Each wheel of a small robot turns on a stub axle in two ball bearings. The bearings and axle are pressed together on the bench, and this part goes between the bearings.

- Axle: 25 mm in diameter.
- Bearings: 6005, with 25 mm bore and inner rings 32 mm across at the shoulder. Their facing sides are 33 mm apart, set by shoulders in the housing.
- The housing is bored to 42 mm between the bearings and stands still.
- The force that presses in the axle must pass from one inner ring to the other without loading the balls.
- Some damp may get past the seal over the years.
- Six per robot, 120 a year.

The press pushes on one inner ring, and without a solid path the force would cross the balls and dent their tracks. A plain sleeve between the inner rings carries it.

Its length is 33 mm, the same as the distance between the housing's shoulders, so the inner rings end up as far apart as the outer ones. A shorter sleeve would let the press force the inner rings together and load the bearings sideways.

The bore is 25.2 mm, which slides over the axle by hand. The outside is 30 mm, inside the 32 mm shoulder of the inner rings, so the sleeve can't rub on a seal or an outer ring. That leaves a 2.4 mm wall and about 208 mm² to carry the press.

It is turned from 303 stainless tube: there is little to bore out, both ends come square, and damp won't rust it.

The part in FreeCAD (millimetres):

```python
"""Axle spacer. Between the inner rings, it leads the press's force past the balls."""

import FreeCAD as App
import Part
from FreeCAD import Vector

AXLE_D = 25
COLLAR_D = 30
BEARING_W = 12
INNER_BEARING_Y = 106
OUTER_BEARING_Y = 151
SPACER_ENDS = (INNER_BEARING_Y + BEARING_W, OUTER_BEARING_Y)
bore = AXLE_D + 0.2
d = COLLAR_D
length = SPACER_ENDS[1] - SPACER_ENDS[0]

ring = Part.makeCylinder(d / 2, length)
ring = ring.cut(Part.makeCylinder(bore / 2, length + 2, Vector(0, 0, -1)))

result = ring
Part.show(result)
```
